A 2 kg battery pack is strapped to the flat deck of a quadcopter, and must neither slide nor rest on the screws. Please design what goes between them; 5,000 a year.

With the deck's centre as datum, the flat area is 48 mm wide and runs from y -29 to 30, widening a little beyond that. The nearest screw heads are at (±23, ±37.5), 5.7 mm across and 1.65 mm high, and the pack lies over them. In a full-throttle climb the pack presses with 90 N. The deck has no holes to spare here. Expect sun, rain and dirt.

The pack has to be lifted over the screw heads and gripped by friction, and rubber does both. EPDM stands sun and rain well. The pad is 25 x 62 mm and 3 mm thick, small enough to pass between the screws. Even with its surface pressed flat, it holds the pack 1.35 mm above their heads. Under 90 N the mean pressure is 90 / 1,550 = 0.06 MPa, which hardly squeezes it.

The top carries studs 1.2 mm wide and 0.3 mm high, in staggered rows at 2.3 mm pitch. They grip the pack's wrapping and leave paths for water and dirt.

It is pressed in a shut mould. The back is flat, so the mould parts there and the studs need only shallow sinks in one half. A flat back also suits an adhesive layer, which needs no holes in the deck.

The part in CadQuery (millimetres):

```python
"""Battery pad. Self-adhesive, with a field of studs in staggered rows that grip the pack.

The origin is the middle of the pad's back, which is stuck on at (0, 3.5) from the deck's centre.
"""

import cadquery as cq

PAD_SIZE = (25, 62)
PAD_R = 1
PAD_T = 3  # with its studs pressed flat it still holds the pack 1.3 mm above the deck screws
STUD_D, STUD_H, STUD_PITCH = 1.2, 0.3, 2.3

columns, rows = (int((size - STUD_D) / STUD_PITCH) + 1 for size in PAD_SIZE)
pad = cq.Workplane("XY").box(*PAD_SIZE, PAD_T, centered=(True, True, False)).edges("|Z").fillet(PAD_R)
studs = (
    cq.Workplane("XY")
    .workplane(offset=PAD_T)
    .rarray(STUD_PITCH, STUD_PITCH, columns, rows)
    .circle(STUD_D / 2)
    .rarray(STUD_PITCH, STUD_PITCH, columns - 1, rows - 1)
    .circle(STUD_D / 2)
    .extrude(STUD_H)
)

result = pad.union(studs)
```
